Under a mains circuit board, soldered leads end close above an earthed steel floor. Something must insulate the one from the other.

Datum, in mm: centre line (x, right positive), front plate (y, back), floor's upper face (z).

- Lead ends stand at z 2.0; the board's underside is at z 3.2.
- Distance to earthed metal must otherwise be 2.5 from the mains line and 4 from a 390 V rail.
- The floor is flat for 101 across, between its bends, and from y 43 to 246.8.
- Six standoffs, 5.4 in diameter, rise at x ±44.5, y 49.5, 167 and 241.
- The floor is notched for a peg from its rear edge to y 234.8, x 31 to 39; the peg must pass.
- Flame-retardant; warm, dry air.
- 20,000 a year.

The 2.0 mm of air under the leads falls short of both distances, so a solid barrier has to make up for it. A sheet of flame-retardant polycarbonate, 0.25 mm thick, does so and still leaves 1.75 mm below the lead ends.

It is a flat blank cut with a steel-rule die, a cheap tool that suits a plain outline. At 100.8 mm wide it fills the flat floor without riding up the bends, where it would lift. It runs 203.8 mm, from y 43 to the floor's rear edge.

The six holes are 5.6 mm, 0.1 mm clear of the standoffs all round, so they also locate the sheet while it is laid. The rear notch repeats the floor's, 8 mm wide and 12 mm deep, so that no film hangs in the peg's way. Outer corners are rounded to 1 mm.

The part in CadQuery (millimetres):

```python
"""Liner."""

import cadquery as cq

LENGTH = 247.9
SHEET = 0.8
SEAM = 0.3
CASE_END = LENGTH - SHEET - SEAM  # of the walls and the floor
LIP_ROOT = 43.3
KEY_X, KEY_DEPTH = (31, 39), 12  # a notch in the floor passes the bay's peg, which an upturned module strikes
STANDOFF_D = 5.4
LINER = 0.25
MOUNTS = [(x, y) for x in (-44.5, 44.5) for y in (49.5, 167, 241)]


def key_notch():
    return (
        cq.Workplane("XY")
        .center(sum(KEY_X) / 2, CASE_END)
        .rect(KEY_X[1] - KEY_X[0], 2 * KEY_DEPTH)
        .extrude(SHEET)
        .edges("|Z")
        .fillet(1)
    )


def film(size, thick, holes, d, middle=(0, 0)):
    piece = cq.Workplane("XY").center(*middle).rect(*size).extrude(thick).edges("|Z").fillet(1)
    return piece.cut(cq.Workplane("XY").pushPoints(holes).circle(d / 2).extrude(thick))


liner = film(
    (100.8, CASE_END - LIP_ROOT + 0.3), LINER, MOUNTS, STANDOFF_D + 0.2, (0, (CASE_END + LIP_ROOT - 0.3) / 2)
).cut(key_notch())

result = liner
```
